- Closes one open end of the hollow drum of an assistant's binocular, against dust and stray light. The prisms inside must stay reachable for repair.
- Datum: the drum's swivel axis (x = 0), with z = 34.7 at the drum's top.
- The drum's flat end has the outline of a band round four circles: (-40, 26.7) radius 8; (-28, 4) radius 20; (-8, -6) radius 32; (18, 19.7) radius 15. Only its upper front corner is filled out square, to the wall at x = -48.
- That wall carries the eyepieces. Beside the plate it stands 7 mm out past the flat end, from about z = 7 to 52. The drum's hollow reaches it between z = 15 and 29.2, with corners of radius 4.5.
- M3 threads, 8 deep, at (-36, 9) and (-16, -21).
- Close to the assistant's face and hands: no sharp edges or proud screw heads.
- Wiped with disinfectant.
- 120 a year.

With no load to carry, the thickness follows from the edge and the screws. I choose 4 mm aluminium: it takes a 3 mm rounding on the outer edge, which a face or glove can brush against, and a 2 mm counterbore that sinks the 1.65 mm button heads completely. Under the heads 2 mm of metal remains.

The outline follows the drum but stands 0.2 mm inside it, and further at the upper front corner, so a small error in hole position doesn't leave a proud lip. At the front wall, though, the plate as drawn doesn't close the drum: the hollow runs right up to the wall, and a slit 0.2 mm wide and about 8 mm long (z = 18 to 26) lets in dust, light and disinfectant. At assembly the groove between the plate's rounded edge and the wall must be filled with a 3 mm bead of black neutral-cure silicone from z = 7, where the wall begins, to 27, which is cut through when the plate has to come off. Two screws hold the plate, and it comes off without disturbing the glass.

It is milled from plate in two set-ups, since the rounded edge rules out a plain laser-cut blank, and painted black.

CAD program (CadQuery, mm):

```python
"""Viewer cheek. x and y are the drum's x and z; here z runs outward from the drum's flat end."""

import math
import cadquery as cq

VIEWER_CONE_Z = (35, 74, 87)
VIEWER_BEAM = (-62, 22)
VIEWER_CHEEK = (4, 3)
CLEAR = {2: 2.4, 3: 3.4, 4: 4.5, 5: 5.5, 6: 6.6, 8: 9, 10: 11, 12: 13.5}
COUNTERBORE = {3: 6.5, 4: 8, 5: 10, 6: 11, 8: 15, 10: 18}


def belted(*discs, inset=0):
    """The outline that a belt takes anticlockwise round discs (x, y, r)."""
    discs = [(x, y, r - inset) for x, y, r in discs]
    normals = []
    for (ax, ay, ra), (bx, by, rb) in zip(discs, discs[1:] + discs[:1]):
        way = math.atan2(by - ay, bx - ax)
        normals.append(way - math.acos((ra - rb) / math.hypot(bx - ax, by - ay)))
    outline = cq.Workplane("XY")
    for k, (x, y, r) in enumerate(discs):
        came = normals[k - 1]
        turn = (normals[k] - came) % (2 * math.pi)
        start, middle, end = [
            (x + r * math.cos(a), y + r * math.sin(a)) for a in (came, came + turn / 2, came + turn)
        ]
        outline = outline.lineTo(*start) if k else outline.moveTo(*start)
        outline = outline.threePointArc(middle, end)
    return outline.close()


FRONT_T = 14
VIEWER_TOP = VIEWER_CONE_Z[0] - 0.3
VIEWER_BOLTS = [(-36, 9), (-16, -21)]
VIEWER_FRONT = VIEWER_BEAM[0] + FRONT_T


def viewer_outline(inset=0):
    return belted((VIEWER_FRONT + 8, VIEWER_TOP - 8, 8), (VIEWER_FRONT + 20, 4, 20), (-8, -6, 32), (18, VIEWER_TOP - 15, 15), inset=inset)


thick, edge = VIEWER_CHEEK
cheek = (
    viewer_outline(0.2)
    .extrude(thick)
    .faces(">Z")
    .edges()
    .fillet(edge)
    .faces(">Z")
    .workplane(origin=(0, 0, thick))
    .pushPoints(VIEWER_BOLTS)
    .cboreHole(CLEAR[3], COUNTERBORE[3], 2)
)

result = cheek
```
